An oil-filled travel gearbox needs its open side closed. The closing part also carries one end of two gear shafts. Take the motor axis as (0, 0), with y up the row of shafts and the joint face as z = 0.

- Shaft axes at y = 70 and y = 140; their ends reach 12 past the joint.
- Needle bearings: drawn cup, 14 x 20 x 12, up to 0.9 kN each.
- Housing rim at the joint: radius 78.6 round the motor axis, and 60.6 along the row up to y = 210. The cavity's radii there are 72 and 54.
- Housing threads: M6 at (±53, 175), (±53, 105), (±60, -36) and (0, -70). Dowels of 6 at (±65, 28).
- Oil must be filled and drained from this side.
- Nothing may stand more than 25 off the joint.
- 120 a year, in a dry hall.

At 120 a year, a curved plate with bosses suits a sand casting in grey iron; the pattern is simple, and machining is left to one face and the holes.

The plate is 9 thick and follows the rim, 0.4 outside its edge, which does no harm. Round each shaft a boss of 46 rises to 18. It holds a bore of 20, 13 deep, so the bearing and shaft end have 1 of room and 5 of iron closes the end. Each bore has a lead-in for pressing the cup. The sides have draft, and the boss roots a 3 radius.

The two dowel holes hold the shafts in line with their seats in the housing, since screws in 6.6 holes can't. They are finished together with the housing, and the two stay a pair.

Two plug holes of 10 sit on low pads, the lower one 48 below the motor axis. About 19 mm of oil stays beneath it at a change, which I accept.

The part in build123d (millimetres):

```python
"""Gear cover. The joint face is z = 0, and the motor axis lies at x = 0, y = -234.5."""

from build123d import *

RAIL_T = 12
TREAD_D = 127
AXLE_Y = RAIL_T + TREAD_D / 2
WHEEL_TEETH, CROSS_TEETH = (4, 38, -0.3, 0.3), (4, 12, 0.3, 0.3)
DRIVE_GEAR, DRIVE_PINION = (2, 48, 0, 0.12), (2, 22, 0, 0.12)
CROSS_Y = AXLE_Y - WHEEL_TEETH[0] * (WHEEL_TEETH[1] + CROSS_TEETH[1]) / 2
DRIVE_CENTRES = DRIVE_GEAR[0] * (DRIVE_GEAR[1] + DRIVE_PINION[1]) / 2
SECOND_Y, FIRST_Y, MOTOR_Y = (CROSS_Y - k * DRIVE_CENTRES for k in (1, 2, 3))
LAY_SHAFTS = [(0, FIRST_Y), (0, SECOND_Y)]
CASE_R = 62
CASE_BULB = 80
COVER_T, COVER_BOSS = 9, 18
COVER_SCREWS = [(s * x, y) for x, y in ((53, CROSS_Y - 35), (53, SECOND_Y - 35), (60, MOTOR_Y - 36)) for s in (-1, 1)] + [(0, MOTOR_Y - 70)]
COVER_DOWELS = [(-65, MOTOR_Y + 28), (65, MOTOR_Y + 28)]
OIL_PLUGS = [(-25, MOTOR_Y + 20), (0, MOTOR_Y - 48)]
LAY_NEEDLE = (14, 20, 12)


def outline(corners, plane=Plane.XY):
    """A face through corners (x, y), or (x, y, radius) where one is rounded."""
    area = sum(a[0] * b[1] - a[1] * b[0] for a, b in zip(corners, corners[1:] + corners[:1]))
    with BuildSketch(plane) as sketch:
        Polygon(*(c[:2] for c in (corners if area > 0 else corners[::-1])), align=None)
        for x, y, radius in (c for c in corners if len(c) == 3):
            fillet(sketch.vertices().sort_by_distance((x, y, 0))[0], radius)
    return sketch.sketch


def discs(points, diameter, z=0):
    with BuildSketch(level(z)) as sketch:
        with Locations(*points):
            Circle(diameter / 2)
    return sketch.sketch


def level(z):
    return Plane.XY.offset(z)


def roots(part, z):
    """The edges along which a casting's bosses rise from its face at this level."""
    return [edge for face in part.faces().filter_by(Plane.XY) if abs(face.center().Z - z) < 0.01 for wire in face.inner_wires() for edge in wire.edges()]


def lead_in(points, z, diameter, way=-1, size=1):
    """Chamfers at the mouths of bores that run from the level z along -z or +z, as solids to be cut away."""
    with BuildPart() as mouth:
        revolve(outline([(0, 0), (diameter / 2 + size, 0), (diameter / 2, way * size), (0, way * size)], Plane.XZ), Axis.Z)
    return [mouth.part.moved(Location((x, y, z))) for x, y in points]


def case_outline(inset, z):
    with BuildSketch(level(z)) as sketch:
        with Locations((0, (CROSS_Y + MOTOR_Y) / 2)):
            SlotCenterToCenter(CROSS_Y - MOTOR_Y, 2 * (CASE_R - inset), rotation=90)
        with Locations((0, MOTOR_Y)):
            Circle(CASE_BULB - inset)
    return sketch.sketch


def gear_cover_casting():
    with BuildPart() as part:
        extrude(case_outline(1, 0), COVER_T, taper=3)
        extrude(discs(LAY_SHAFTS, 46, COVER_T), COVER_BOSS - COVER_T, taper=10)
        extrude(discs(OIL_PLUGS, 24, COVER_T), 3, taper=10)
        fillet(roots(part, COVER_T), 3)
    return part.part


with BuildPart() as part:
    add(gear_cover_casting())
    extrude(discs(LAY_SHAFTS, LAY_NEEDLE[1]), LAY_NEEDLE[2] + 1, mode=Mode.SUBTRACT)
    add(lead_in(LAY_SHAFTS, 0, LAY_NEEDLE[1], way=1), mode=Mode.SUBTRACT)
    for points, diameter in ((COVER_SCREWS, 6.6), (COVER_DOWELS, 6), (OIL_PLUGS, 10)):
        with Locations(*points):
            Hole(diameter / 2, COVER_BOSS)

result = part.part
```
